- Closes the open rear of a thin metal jack shell against radio noise, and stays put by itself until soldering.
- Shell, measured from its rear end, centre plane and the board's top: inside width 17.4, inside height 13.2, sheet 0.2. Each side has a window 2.3 x 2.3 mm, centred at height 6.5, whose rear edge is 1.85 ahead of the end. The roof's rear edge has a central notch 2.4 wide.
- Plastic arms inside end 0.25 ahead of the shell's end, and stand 7 either side of the centre.
- Board: 1.57 thick, holes of 1.3 mm at the shell's end, 6.9 either side; nothing more than 2.67 below it.
- Goes in from the rear, in one push, before the jack is set down on the board.
- The seams at the sides and the roof need contact along most of their length.
- Lead-free soldering; 0 to 55 °C in service.
- Two a card, so 400,000 a year.

A plain plate would leave slits along the seams, so this one carries four flaps that spring against the shell from inside: one 11.6 mm high on each side and two 6.2 mm wide under the roof, either side of the notch. Each is bent 4° further out than it sits, so it presses once the back is in. But before the flaps are pressed, their front edges stand about 0.31 mm too far out at each side and 0.14 mm at the roof, so plain ones would catch on the shell's end. Each flap therefore ends in a lip bent inward by 30°: 1 mm long at the sides, 0.6 mm under the roof. That brings the lips' tips about 0.17 mm inside the shell's faces, and the back goes in with one push.

To hold it before soldering, a 2 mm lance in each side flap stands out by 7°. Over its 2 mm length that is about 0.24 mm, more than the shell's 0.2 mm sheet. It springs into the window, and its end butts on the window's rear edge.

Two 1 mm legs reach 3 mm down through the board, 1.4 mm past its underside, and are soldered. The sheet is 0.2 mm C260 brass, which both springs and solders. A progressive die cuts and folds it, and it is tinned over nickel.

The model, in FreeCAD:

```python
"""Shield back."""

import math
import FreeCAD as App
import Part
from FreeCAD import Vector

JACK_W = 17.8
JACK_H = 13.4
SHIELD_T = 0.2
SHIELD_R = 0.25
SLIT = 0.45
FINGER_Z = 6.5
ROOF_NOTCH_W = 2.4
FLAP_H, FLAP_L, ROOF_FLAP_W, ROOF_FLAP_L = 11.6, 4.5, 6.2, 2  # the back's flaps spring against the shield from inside
LIP_L, ROOF_LIP_L, LIP_ANGLE = 1, 0.6, 30  # lead the flaps into the shield, as they stand out until pressed
LANCE_W, LANCE_L, LANCE_ROOT, LANCE_ANGLE = 2, 2, 3.5, 7  # its end butts on the edge of a window in the shield
LEG_W = 1
LEG_L = 3
BACK_LEG_Y = 6.9

inset = SHIELD_R + 2 * SHIELD_T
half, top = JACK_W / 2 - inset, JACK_H - inset
root = 0.1  # the slit runs this far past the lance's bend


def edges_at(shape, *midpoints):
    """The edges of a shape that have these midpoints."""
    return [e for e in shape.Edges if any(e.CenterOfMass.distanceToPoint(p) < 1e-6 for p in midpoints)]


def lip(width, length):
    """The lead-in at a flap's front edge, bent inward and drawn in profile."""
    angle = math.radians(LIP_ANGLE)
    outer = SHIELD_R + SHIELD_T
    dx, dz = math.sin(angle), math.cos(angle)

    def on_bend(radius, a):
        return Vector(radius * math.cos(a) - SHIELD_R, 0, -radius * math.sin(a))

    start, end = Vector(SHIELD_T, 0, 0), Vector(0, 0, 0)
    outside, inside = on_bend(outer, angle), on_bend(SHIELD_R, angle)
    run = Vector(-length * dx, 0, -length * dz)
    profile = Part.Wire(
        [Part.Arc(start, on_bend(outer, angle / 2), outside).toShape()]
        + Part.makePolygon([outside, outside + run, inside + run, inside]).Edges
        + [Part.Arc(inside, on_bend(SHIELD_R, angle / 2), end).toShape(), Part.makeLine(end, start)]
    )
    solid = Part.Face(profile).extrude(Vector(0, -width, 0))
    tip = (outside + inside) * 0.5 + run
    return solid.makeFillet(length / 2, edges_at(solid, tip, tip + Vector(0, -width, 0)))


def side_flap():
    """The flap at +x, with its bend and an opening for the lance."""
    x, y = half + SHIELD_R, FINGER_Z - FLAP_H / 2
    bend = (
        Part.makeLine(Vector(half, y, 0), Vector(half, y, SHIELD_T))
        .extrude(Vector(0, FLAP_H, 0))
        .revolve(Vector(half, y, -SHIELD_R), Vector(0, 1, 0), 90)
    )
    flap = Part.makeBox(SHIELD_T, FLAP_H, FLAP_L, Vector(x, y, -SHIELD_R - FLAP_L))
    slit_end = LANCE_ROOT - LANCE_L - SLIT
    slit_w = LANCE_W + 2 * SLIT
    slit = Part.makeBox(
        SHIELD_T, slit_w, LANCE_ROOT + root - slit_end,
        Vector(x, FINGER_Z - slit_w / 2, -SHIELD_R - LANCE_ROOT - root),
    )
    corners = [Vector(x + SHIELD_T / 2, FINGER_Z + s * slit_w / 2, -SHIELD_R - slit_end) for s in (-1, 1)]
    slit = slit.makeFillet(0.2, edges_at(slit, *corners))
    edge = Vector(x, FINGER_Z + FLAP_H / 2, -SHIELD_R - FLAP_L)
    return flap.cut(slit).multiFuse([bend, lip(FLAP_H, LIP_L).translated(edge)])


def lance():
    """A tongue bent outward from the side flap, drawn in profile."""
    angle = math.radians(LANCE_ANGLE)
    outer = SHIELD_R + SHIELD_T
    dx, dz = math.sin(angle), math.cos(angle)

    def on_bend(radius, a):
        return Vector(outer - radius * math.cos(a), 0, radius * math.sin(a))

    start, end = Vector(0, 0, 0), Vector(SHIELD_T, 0, 0)
    inside, outside = on_bend(outer, angle), on_bend(SHIELD_R, angle)
    run = Vector(LANCE_L * dx, 0, LANCE_L * dz)
    profile = Part.Wire(
        [Part.Arc(start, on_bend(outer, angle / 2), inside).toShape()]
        + Part.makePolygon([inside, inside + run, outside + run, outside]).Edges
        + [Part.Arc(outside, on_bend(SHIELD_R, angle / 2), end).toShape()]
        + Part.makePolygon([end, Vector(SHIELD_T, 0, -root), Vector(0, 0, -root), start]).Edges
    )
    return (
        Part.Face(profile)
        .extrude(Vector(0, LANCE_W, 0))
        .translated(Vector(half + SHIELD_R, FINGER_Z - LANCE_W / 2, -SHIELD_R - LANCE_ROOT))
    )


def roof_flap():
    x = (ROOF_NOTCH_W + 1) / 2
    bend = (
        Part.makeLine(Vector(x, top, 0), Vector(x, top, SHIELD_T))
        .extrude(Vector(ROOF_FLAP_W, 0, 0))
        .revolve(Vector(x, top, -SHIELD_R), Vector(-1, 0, 0), 90)
    )
    edge = Vector(x, top + SHIELD_R, -SHIELD_R - ROOF_FLAP_L)
    flap = Part.makeBox(ROOF_FLAP_W, SHIELD_T, ROOF_FLAP_L, edge)
    roof_lip = lip(ROOF_FLAP_W, ROOF_LIP_L).rotated(Vector(0, 0, 0), Vector(0, 0, 1), 90).translated(edge)
    return flap.multiFuse([bend, roof_lip])


def shield_back_plate():
    """x across the jack, y up from the board, z rearward from the plate's inner face, which sits 0.2 ahead of the shell's rear end.
    A lance in each side flap snaps into the shield. The flaps are drawn as they sit, without their extra 4°."""
    plate = Part.makeBox(half, top, SHIELD_T)
    plate = plate.makeFillet(0.2, edges_at(plate, Vector(half, 0, SHIELD_T / 2)))
    leg = Part.makeBox(LEG_W, LEG_L, SHIELD_T, Vector(BACK_LEG_Y - LEG_W / 2, -LEG_L, 0))
    corners = [Vector(BACK_LEG_Y + s * LEG_W / 2, -LEG_L, SHIELD_T / 2) for s in (-1, 1)]
    leg = leg.makeFillet(0.3, edges_at(leg, *corners))
    side = plate.multiFuse([leg, side_flap(), lance(), roof_flap()])
    return side.fuse(side.mirror(Vector(0, 0, 0), Vector(1, 0, 0))).removeSplitter()


result = shield_back_plate()
Part.show(result)
```
